Design the chamber that takes liquid from a hose and drops it into the eye of a spinning spray disc on a crop drone. It closes against the flat underside of a 66 mm motor ring, which is the datum. The ring has three M3 threads on a 27 mm radius, at 60°, 180° and 300° from the inlet. A 6 mm shaft runs down the middle.

The disc's eye is 28 mm wide, and its rim turns 33 mm below the datum. Inside the eye, vane tips leave 23.4 mm free. The hose elbow has an M10 thread 8 mm long; it enters from the side, 16 mm below the datum. Flow is 7.5 L/min of farm chemicals, and 40,000 cups are needed a year.

Liquid must turn from a side inlet to a central fall without touching the disc's rim. The cup is 28 mm high, which leaves 5 mm above the eye. Its outlet is 23 mm, just inside the vane tips. Round the 6 mm shaft that leaves 387 mm², so 7.5 L/min falls at a mean 0.32 m/s. The outlet's edge narrows the stream to about 0.6 of that area, so it needs about 15 mm of head, which the 28 mm cup can hold.

The floor slopes 2 mm toward the outlet so that the cup drains.

Glass-filled polypropylene stands up to farm chemicals, and injection moulding forms the chamber, bosses and inlet at once. The wall is about 4 mm. At the inlet a pad thickens it inward to give 8 mm of M10 thread. A side core leaves the hole, 8.2 mm tapering to 7.9 mm, which is then drilled to 8.5 mm and tapped; a pocket under the pad keeps it from getting too thick.

Three 8 mm bosses run the full height beside the wall, so the M3 screws press on solid columns. Their heads sink 2.5 mm into the underside.

The model, in CadQuery:

```python
"""Feed cup. The datum, the motor ring's underside, lies at z = -197; the cup hangs below it, with its inlet at +x."""

import cadquery as cq

DRAFT = 1
RING_Z = -197
CUP_Z = -225
CUP_SCREW_R = 27
CUP_SINK = 2.5
INLET_Z = -213
OUTLET_D = 23


def turned(profile):
    """A profile of corners (radius, z) revolved about z."""
    return cq.Workplane("XZ").polyline(profile).close().revolve(360, (0, 0, 0), (0, 1, 0))


def pad(x0, x1, width, z0, z1, r):
    """A rounded rectangle at z0, extruded to z1 and narrowing on the way by its draft."""
    outline = cq.Sketch().rect(x1 - x0, width).vertices().fillet(r)
    return (
        cq.Workplane("XY", origin=((x0 + x1) / 2, 0, z0))
        .placeSketch(outline)
        .extrude(z1 - z0, taper=DRAFT)
    )


def screw_bosses(d, z0, z1, draft=DRAFT):
    return (
        cq.Workplane("XY", origin=(0, 0, z0))
        .polarArray(CUP_SCREW_R, 60, 360, 3)
        .circle(d / 2)
        .extrude(z1 - z0, taper=draft)
    )


def cup_room():
    return (
        turned([(0, RING_Z), (28, RING_Z), (27.5, CUP_Z + 4), (OUTLET_D / 2, CUP_Z + 2), (0, CUP_Z + 2)])
        .edges(cq.selectors.NearestToPointSelector((0, 0, CUP_Z + 4)))
        .fillet(1.5)
    )


def cup_moulding():
    outlet = cq.Workplane("XY", origin=(0, 0, CUP_Z)).circle(OUTLET_D / 2).extrude(RING_Z - CUP_Z)
    return (
        turned([(0, RING_Z), (32.2, RING_Z), (31.7, CUP_Z), (0, CUP_Z)])
        .faces("<Z")
        .edges()
        .fillet(1.5)
        .cut(cup_room())
        .cut(outlet)
        .union(pad(24, 30, 14.4, CUP_Z + 2, INLET_Z + 7.2, 1))
        .cut(pad(26.5, 29.5, 9, CUP_Z, INLET_Z - 7.5, 1))
        .union(screw_bosses(8, CUP_Z + 2, RING_Z, draft=0.6))
        .cut(screw_bosses(3.3, CUP_Z + CUP_SINK, RING_Z, draft=-0.5))
        .cut(screw_bosses(6, CUP_Z, CUP_Z + CUP_SINK))
    )


inlet = cq.Workplane("YZ", origin=(33, 0, INLET_Z)).circle(10 / 2).extrude(-10)

result = cup_moulding().cut(inlet)
```
